A window 18 mm wide cuts across a T-slot in the outer face of a vehicle's side wall, and a spring strut in that window needs an anchor at its top. The slot has a 10 mm mouth and 4.5 mm lips, is 20 mm wide behind them to a depth of 8 mm, and narrows to 9 mm at its floor, 13.5 mm deep; the window ends level with the upper edge of the mouth. The strut stands in the window's middle, 8 mm behind the wall's face, ends in an M4 stud 11 mm long whose shoulder lies 6.5 mm below the slot's centre line, and pushes up with as much as 216 N. The anchor enters from the slot's end, is locked from outside and must not stand proud of the wall; 100 a year.

The slot is already there on both sides of the window, so a T-shaped bar can span it. At 44 mm long it reaches 13 mm into the slot at each side.

Its body is 13 mm high and reaches 11.2 mm deep, where the slot is still 13.6 mm wide. A 9.6 mm nose fills the mouth and stops 0.5 mm under the face. The strut's push goes through this nose into the upper lip and does not depend on friction.

Two M6 threads, 15 mm either side of the middle, take set screws that press on the slot's floor and jam the body behind the lips. An M4 thread runs up through the bar for the stud.

I mill it from S235 flat bar. Even as a free beam across the window it sees 216 × 18/4 = 970 N mm, about 8 MPa beside the M4 hole.

CAD program (CadQuery, mm):

```python
"""Spring bridge. A T-bar in the wall's upper outer slot, across the window; z = 0 on the wall's face."""

import cadquery as cq

SLOT_LIP = 4.5
SPRING_DEPTH = 8
BRIDGE_L, BRIDGE_NOSE, BRIDGE_H, BRIDGE_FRONT, BRIDGE_BACK, BRIDGE_SCREW = 44, 9.6, 13, 0.5, 11.2, 15
LOW = (True, True, False)

back = cq.Workplane("XY", origin=(0, 0, -BRIDGE_BACK))

bridge = (
    back.box(BRIDGE_L, BRIDGE_H, BRIDGE_BACK - SLOT_LIP, centered=LOW)
    .union(back.box(BRIDGE_L, BRIDGE_NOSE, BRIDGE_BACK - BRIDGE_FRONT, centered=LOW))
    .faces(">Z")
    .workplane(origin=(0, 0, 0))
    .pushPoints([(-BRIDGE_SCREW, 0), (BRIDGE_SCREW, 0)])
    .hole(6)
)
bridge = bridge.cut(
    cq.Workplane("XZ", origin=(0, 0, -SPRING_DEPTH)).circle(4 / 2).extrude(BRIDGE_H, both=True)
)

result = bridge
```
